- Spine of a screwdriving head on a robot. Datum: centre line x = 0; z = 0 at the robot's flange; z up.
- Behind, below z = 0: the flange adapter. In front: the nose's foot. Four M5 at (±26, −35 and −51) and two 4 mm dowels at (±30, −43) run through all three.
- Behind: a 12 mm guide rail, z 52 to 162, M3 every 25 mm from z 57; and the feed motor's bracket, M5 at (±29, 166).
- The driver's clamp passes through, with a neck 27 wide, z 203 to 233. It travels 40 mm down and must be stopped at both ends against 400 N.
- A shroud, 83 mm inside, is lowered over from above; M4 into each side at z 114 and −20.
- In front: a closing plate, M4 at (±29, 5).
- A vacuum fitting on the back of the nose's foot, 10 mm across and 18 long, passes through at (0, −43).
- Keep it light. 200 a year.

Rail, nose and adapter must agree in angle, so one plate locates all of them: 6061-T6 flat bar, with rail groove and dowel holes milled in one set-up.

It is 12 mm thick, which leaves 4 mm on both sides of the M4 threads in its edges. The width is 83 mm, to fill the shroud. Above z 129 the sides taper, which leads the shroud on.

The rail lies in a groove 1 mm deep and 12.3 wide and is pushed against one wall while it is screwed down. The clamp's window is 41 × 70 mm: 30 for the neck and 40 of travel, so its ends are the stops. With 6 mm corners, 29 mm of flat meets the 27 mm neck, and 400 N presses with just over 1 MPa. Three more windows save about 0.2 kg. The lowest also lets the vacuum fitting through, with 1 mm to spare below it.

The model, in CadQuery:

```python
"""Backplate."""

import cadquery as cq

PITCH = {2: 0.4, 3: 0.5, 4: 0.7, 5: 0.8, 6: 1, 8: 1.25, 10: 1.5, 12: 1.75}
CLEAR = {2: 2.4, 3: 3.4, 4: 4.5, 5: 5.5, 6: 6.6, 8: 9, 10: 11}
SHEET = 1.5
PRESS = 0.03
HOOD_W = 86
HOOD_LOW = -57
HOOD_SCREWS = [(-150, 114), (-150, -20)]
CHIN_SCREWS = [(-29, 5), (29, 5)]
HEAD_W = HOOD_W - 2 * SHEET
FEED_STROKE = 40
PLATE_BACK, PLATE_T, PLATE_TOP = -144, 12, 243
PLATE_FRONT = PLATE_BACK - PLATE_T
FOOT_SCREWS = [(x, z) for x in (-26, 26) for z in (-35, -51)]
FOOT_DOWELS, FOOT_DOWEL = [(x, -43) for x in (-30, 30)], (4, 28)
PLATE_WINDOWS = [((0, -2), (36, 94)), ((-20, 107), (18, 94)), ((20, 107), (18, 94))]  # middle, size
GUIDE_SCREWS = range(57, 158, 25)
GUIDE_W = 12
BLOCK_W = 27
GROOVE = 1
GROOVE_PLAY = 0.3  # the rail is pushed against the groove's wall at x = -6 while it is screwed down
GUIDE_Y = PLATE_BACK - GROOVE
CLAMP_LOW = 203
CLAMP_H = 30
CLAMP_NECK = BLOCK_W
MOUNT_LOW = 160
MOUNT_T = 12
MOUNT_SCREW_X = 29


def front(y):
    """Looks toward -y; its x and y are the piece's x and z."""
    return cq.Workplane("XZ", origin=(0, y, 0))


def drill(body, plane, points, d, depth):
    return body.cut(plane.pushPoints(points).circle(d / 2).extrude(-depth))


def tap(body, plane, points, m, depth):
    """A blind thread, with the tap drill three pitches deeper."""
    body = drill(body, plane, points, m, depth)
    return drill(body, plane, points, m - PITCH[m], depth + 3 * PITCH[m])


def window(w, h, r, middle):
    return front(PLATE_FRONT).center(*middle).rect(w, h).extrude(-PLATE_T).edges("|Y").fillet(r)


MOUNT_SCREWS = [(x, MOUNT_LOW + MOUNT_T / 2) for x in (-MOUNT_SCREW_X, MOUNT_SCREW_X)]

face, r, shoulder, sill = front(PLATE_FRONT), HEAD_W / 2, MOUNT_LOW + MOUNT_T, CLAMP_LOW - FEED_STROKE
side = [(r, HOOD_LOW), (r, HOOD_SCREWS[0][1] + 15), (MOUNT_SCREW_X + 7, shoulder), (CLAMP_NECK / 2 + 13, PLATE_TOP)]  # the taper leads the shroud on
plate = face.polyline([*side, *[(-x, z) for x, z in side[::-1]]]).close().extrude(-PLATE_T)

# the ends of the window stop the driver clamp
plate = plate.cut(window(CLAMP_NECK + 14, CLAMP_H + FEED_STROKE, 6, (0, sill + (CLAMP_H + FEED_STROKE) / 2)))
for middle, size in PLATE_WINDOWS:
    plate = plate.cut(window(*size, 8, middle))

groove = cq.Workplane("XY").box(GUIDE_W + GROOVE_PLAY, GROOVE, sill, centered=False)
plate = plate.cut(groove.translate((-GUIDE_W / 2, GUIDE_Y, 0)))

plate = drill(plate, face, FOOT_SCREWS + MOUNT_SCREWS, CLEAR[5], PLATE_T)
plate = drill(plate, face, FOOT_DOWELS, FOOT_DOWEL[0] - PRESS, PLATE_T)
plate = drill(plate, face, [(0, z) for z in GUIDE_SCREWS], 3, PLATE_T)
plate = drill(plate, face, CHIN_SCREWS, 4, PLATE_T)
plate = tap(plate, cq.Workplane("YZ", origin=(HEAD_W / 2, 0, 0)), HOOD_SCREWS, 4, 8)
plate = tap(plate, cq.Workplane("ZY", origin=(-HEAD_W / 2, 0, 0)), [(z, y) for y, z in HOOD_SCREWS], 4, 8)

result = plate
```
